Please design the ring that closes the seam between a robot's fixed base and the aluminium shoulder that turns on it. It turns with the shoulder and holds the seal.

All heights are above the base's rim, which is Ø117. The shoulder is Ø126 outside and ends at 30 mm. From there a neck of Ø118.9 reaches down to 22 mm. The seal is 113 mm outside and 6 mm wide, and its outer face lies at 0.6 mm. Inside, a gear of Ø110 reaches down to 14 mm, and the ring has to slide over it in assembly.

The ring carries no load but the seal's press fit and drag, and knocks from outside. It is hosed with coolant, to IP67. 2,000 a year.

It is a plain body of revolution, so I turn it from 6061-T6, which expands much like the shoulder, and paint it green.

The outside runs in one arc from Ø126 at the shoulder through Ø119.5 to Ø117 at the seam, so there is no ledge at either end. The ring is 29.4 mm long and stops 0.6 mm short of the base.

The upper bore is Ø119, with 0.1 mm of play on the neck for a sealing adhesive. Past the neck a cone leads to Ø110.6, which clears the gear by 0.3 mm all round and forms the shoulder against which the seal is pressed. The seal's seat is Ø113 and 6 mm deep.

The wall is thinnest just past the neck's end, at about 1.4 mm. Round the seal it is 2 mm before the lead-in. Chamfers of 0.5 mm start both the neck and the seal.

The model, in CadQuery:

```python
"""J1 green ring, between base and shoulder. It is drawn upside down: z runs down from the gear unit's seat in the shoulder, and the base's rim lies at z = 46."""

import cadquery as cq

SEAM_GAP = 0.6
LEAD_IN = 0.5

BRIM = 3  # flange of the flexspline
race, spline = 17, 13
flange, plate = 8, 4
seal_d, seal_w = 113, 6
neck_d, neck_length = 119, 8
ring_length, ring_start_d, ring_middle_d, ring_end_d = 30, 126, 119.5, 117

# forward of the seat
gear = flange + plate
race_face = gear + BRIM + race
seam = race_face + 1 + spline

start, end = seam - ring_length, seam - SEAM_GAP
host_end = start + neck_length
neck, seal, past = neck_d / 2, seal_d / 2, host_end + 0.5

result = (
    cq.Workplane("XZ")
    .moveTo(ring_start_d / 2, start)
    # The ring's bore from the link to the seam
    .lineTo(neck + LEAD_IN, start)
    .lineTo(neck, start + LEAD_IN)
    .lineTo(neck, past)
    .lineTo(seal - 1.2, past + 4)
    .lineTo(seal - 1.2, end - seal_w)
    .lineTo(seal, end - seal_w)
    .lineTo(seal, end - LEAD_IN)
    .lineTo(seal + LEAD_IN, end)
    .lineTo(ring_end_d / 2, end)
    .threePointArc((ring_middle_d / 2, (start + end) / 2), (ring_start_d / 2, start))
    .close()
    .revolve(360, (0, 0), (0, 1))
)
```
